- Thin shield for a drone's soft pouch battery. One lies on top, under the straps; the same part lies underneath, over the roof's screws.
- Datum: middle of the battery's front edge; distances run rearward.
- Top of the battery: flat for 206 mm and 92 mm wide, with bevels beyond.
- Straps: 25 mm wide, crossing at 87 and 165 mm and turning down over the side bevels.
- Below: a rubber pad 72 mm wide and 206 long. Beside it are metal screw heads, 7.6 mm across, 0.8 mm under the shield. They lie 40 mm either side of the middle at 24 and 128 mm, and 42 mm either side at 196.
- Load: the 4.8 kg battery at 24 g in a hard landing.
- It must not conduct, and should add little mass or height.
- 2,000 a year.

A pouch cell must not meet a screw head or a strap's edge, so the shield has to be stiff, thin and insulating. Phenolic laminate, 0.8 mm thick, is all three, and it can be routed from sheet without a tool of its own.

One size serves both places. At 92 x 206 mm it covers the flat top of the battery exactly. Underneath, its edge lies 46 mm from the middle, just past the outermost screw heads, which end at 45.8. The last pair ends at 200 mm, so the length covers them too. Beyond the rubber pad the sheet overhangs by 10 mm on either side and bridges the gap above the heads.

The corners have a radius of 2 mm. Along both long edges, where the straps turn down, a border 6 mm wide is stepped by 0.2 mm, which leaves 0.6 mm of sheet.

The part in build123d (millimetres):

```python
"""Battery guard. One on the pack and one under it: they keep straps and screw heads from the pouches."""

from build123d import *

PACK_L = 246
PACK_W = 126
PACK_SHOULDER, PACK_TAIL = (17, 14), [(40, 0), (20, 10), (0, 42)]  # bevels: in from the side or rear, down from the top
GUARD_T = 0.8
GUARD_BORDER = (6, 0.2)  # width and depth of the step along either edge, where the straps turn down
GUARD_W, GUARD_L = PACK_W - 2 * PACK_SHOULDER[0], PACK_L - PACK_TAIL[0][0]
HANGING = (Align.CENTER, Align.CENTER, Align.MAX)


def both_sides(points):
    return [(side * x, y) for x, y in points for side in (-1, 1)]


with BuildPart() as guard:
    with BuildSketch():
        RectangleRounded(GUARD_W, GUARD_L, 2, align=(Align.CENTER, Align.MAX))
    extrude(amount=GUARD_T)
    with Locations(*both_sides([(GUARD_W / 2, -GUARD_L / 2)])):
        with Locations((0, 0, GUARD_T)):
            Box(2 * GUARD_BORDER[0], GUARD_L, GUARD_BORDER[1], align=HANGING, mode=Mode.SUBTRACT)

result = guard.part
```
